We need a support for the free end of a horizontal 50 mm ball screw in a machine tool. It also stops the moving body if that overruns. Measure from the screw's axis and from the plane where the buffer sits, positive away from the nut; "down" means toward the mounting face.

- Buffer, at 0: 74 across; its flange is 104 high and 16 wide, with two M6 on 88.
- Screw: 50 diameter as far as 60, then a sealed bearing, 72 outside, from 60 to 77. The journal ends at 83. The screw is held axially up to 2.26 m away and must be free to grow.
- Mounting face: 100 down, 160 wide, M16 threads 58 to each side at 24 and 66. A ledge 6 high crosses it at 90.
- A carriage passes 65 above the axis and 106 to the side.

The worst push is a motor stall, 28 N m on a 10 mm lead: 17.6 kN along the axis. The axis height must match the motor end. Coolant gets everywhere. Quantity: 48 a year.

A plain block does both jobs and needs no pattern, so it is milled and bored from cast iron bar. The foot is then ground to bring the bore to the screw's height.

The buffer bears on a front wall 55 thick, with a 52 hole that clears the screw by 1 mm all round. Behind it the 72 seat has no shoulder against the bearing: 5 mm stay free in front and 12 behind. The longest screw, 20 K warmer, grows 11.5e-6 x 2256 x 20 = 0.5 mm.

The block is 90 long, so its back meets the ledge, which takes the push. The screws then only resist tipping. Each front one sees 17.6 x 97 x 66 / (66² + 24²) / 2 = 11 kN, against some 70 kN of preload in an M16.

Their heads sit in 26 mm wells with 45 mm of iron below, so M16 x 70 screws are long enough. At 160 wide, 9 mm remain outside each well, and 9 between the rear wells and the bearing's seat. The top, 53 above the axis, just covers the buffer's flange and passes 12 under the carriage.

The part in build123d (millimetres):

```python
"""Tail block XY."""

import math
from dataclasses import dataclass
from build123d import *

LEAD_IN = 1
PITCH = {6: 1, 8: 1.25, 10: 1.5, 12: 1.75, 16: 2, 20: 2.5, 24: 3, 30: 3.5}  # ISO 261 coarse
CLEAR = {6: 6.6, 8: 9, 10: 11, 12: 13.5, 16: 17.5, 24: 26}  # ISO 273 medium
HEAD = {6: 10, 8: 13, 10: 16, 12: 18, 16: 24, 24: 36}  # ISO 4762


@dataclass(frozen=True)
class Feed:
    """A ball screw with its DIN 69051 nut, and what is sized by it."""
    d: float
    lead: float
    journal: float
    seat: float  # outside of the bearings
    tail_bearing: float  # width of the 6207 or 6206
    groove: float  # DIN 471
    nut: tuple  # body diameter, body length, flange diameter, flange thickness, over the flats
    nut_circle: float
    nut_screw: int
    housing: tuple  # width, axis to foot, screws across
    cover: float
    cover_circle: float
    nose: float  # of the buffer
    lock_nut: float
    tail: tuple  # width, axis to foot, screws across
    tail_screw: tuple  # thread, iron under the head
    seal: tuple  # DIN 3760: shaft, outside, width
    motor_face: float


F50 = Feed(50, 10, 35, 72, 17, 33, (75, 79, 110, 16, 85), 93, 10, (140, 60, 100), 106, 88, 74, 52, (160, 100, 116), (16, 45), (45, 62, 8), -185)
TURNING_GAP = 1
TAIL_T = 90
TAIL_WALL = 55
TAIL_SCREWS = (24, 66)
WAYS = {"+X": (1, 0, 0), "-X": (-1, 0, 0), "+Y": (0, 1, 0), "-Y": (0, -1, 0), "+Z": (0, 0, 1), "-Z": (0, 0, -1)}


def about(middle, half):
    return middle - half, middle + half


def outline(points, r=0):
    face = Face(Wire.make_polygon(points))
    add(face.fillet_2d(r, face.vertices()) if r else face)


def block(x, y, z, mode=Mode.ADD):
    with Locations((x[0], y[0], z[0])):
        Box(x[1] - x[0], y[1] - y[0], z[1] - z[0], align=Align.MIN, mode=mode)


def turned(profile):
    """A round piece from its (radius, z) section."""
    with BuildPart() as piece:
        with BuildSketch(Plane.XZ):
            outline(profile)
        revolve(axis=Axis.Z)
    return piece.part


def polar(circle, angles):
    return [(circle / 2 * math.cos(math.radians(a)), circle / 2 * math.sin(math.radians(a))) for a in angles]


def tapped(places, along, m, deep):
    return {"holes": [tuple(p) for p in places], "along": along, "d": round(m - PITCH[m], 1), "depth": deep + 3 * PITCH[m], "tap": m, "tap_depth": deep}


def drilled(places, along, d, depth, **more):
    return {"holes": [tuple(p) for p in places], "along": along, "d": d, "depth": depth, **more}


def drill(table):
    """Cuts the holes of a table into the part that is being built."""
    tools = []
    for row in table:
        r, depth = row["d"] / 2, row["depth"]
        wide, deep = (row["tap"], row["tap_depth"]) if "tap" in row else row.get("counterbore", (row["d"], depth))
        tool = turned([(0, 0), (wide / 2, 0), (wide / 2, deep), *[(r, deep), (r, depth)] * (deep < depth), (0, depth)])
        tools += [tool.moved(Plane(p, z_dir=WAYS[row["along"]]).location) for p in row["holes"]]
    add(tools, mode=Mode.SUBTRACT)


def seat(d, mouth, floor):
    """Cuts a bore on the z axis, with a lead-in at its mouth."""
    inward = math.copysign(LEAD_IN, floor - mouth)
    add(turned([(0, mouth), (d / 2 + LEAD_IN, mouth), (d / 2, mouth + inward), (d / 2, floor), (0, floor)]), mode=Mode.SUBTRACT)


def tail_holes(f, tail, above=0):
    return [(i * f.tail[2] / 2, above - f.tail[1], tail + z) for i in (-1, 1) for z in TAIL_SCREWS]


def buffer_holes(f, z):
    """For the buffer's two screws, above and below the axis."""
    return [(*p, z) for p in polar(f.cover_circle, (90, 270))]


def tail_table(f):
    (m, grip), high = f.tail_screw, f.tail[1] + f.cover / 2
    return [tapped(buffer_holes(f, 0), "+Z", 6, 14), drilled(tail_holes(f, 0), "+Y", CLEAR[m], grip), drilled(tail_holes(f, 0, high), "-Y", HEAD[m] + 2, high - grip)]


f = F50

with BuildPart() as tail:  # the buffer bears on its front wall, and the bearing floats in a seat behind
    block(about(0, f.tail[0] / 2), (-f.tail[1], f.cover / 2), (0, TAIL_T))
    Hole(f.d / 2 + TURNING_GAP)
    seat(f.seat, TAIL_T, TAIL_WALL)
    drill(tail_table(f))

result = tail.part
```
